A forklift's head traverses between two rubber buffers. One lug on the head's rear wall must meet both, so that it limits the travel at each end. We need 120 a year.

Datum: the head's middle and its rear wall's rear face.
- The wall is steel, 146 mm wide, centred on the middle.
- The buffers' faces are 1,365 mm apart and look at each other. Travel between them must be 1,240 mm.
- At the left end of travel, the left buffer's face is 48 mm left of the head's middle.
- Buffers: 30 mm in diameter, axes 60 mm behind the wall and 10 mm below its upper edge.
- Each pushes with up to 7 kN.
- Carriage parts begin 100 mm behind the wall.

Travel fixes the width: 1,365 - 1,240 = 125 mm between the two striking faces. With one face 48 mm left of the middle, the other is 77 mm to the right. A single flat lug has both faces on one piece, so laser cutting holds the distance and nothing needs adjusting.

It reaches 78 mm back, past the buffers' far edge at 75 mm and 22 mm short of the carriage. S355 plate 20 mm thick is centred on the buffers' height, which puts its top level with the wall's edge.

The right face lies 4 mm beyond the wall. That side therefore slants in to 65 mm at the root, where the weld has solid wall behind it. The root is 113 mm long: 7 kN at 60 mm bends it with about 10 MPa, so strength decides nothing here. The two rear corners are rounded by 4 mm.

CAD program (CadQuery, mm):

```python
"""Stop lug.

x runs left from the head's middle and y to the rear, with the wall's rear face at y = -300.
z = 0 is the lug's underside, 20 below the wall's upper edge.
"""

import cadquery as cq

BEAM_X = (-705, 725)
END_POST_T = 25
BUFFER_H = 20
TRAVERSE_STROKE = 1240
HEAD_X = 632
COLUMN_Y = (-548, -300)
HEAD_PLATE_T = 20

END_POST_X = BEAM_X[1] - END_POST_T

far = END_POST_X - BUFFER_H - HEAD_X
near = BEAM_X[0] + BUFFER_H - HEAD_X + TRAVERSE_STROKE
lug = (
    cq.Workplane("XY")
    .polyline([(near + 12, COLUMN_Y[1]), (far, COLUMN_Y[1]), (far, -222), (near, -222), (near, -270)])
    .close()
    .extrude(HEAD_PLATE_T)
    .edges("|Z and >Y")
    .fillet(4)
)

result = lug
```
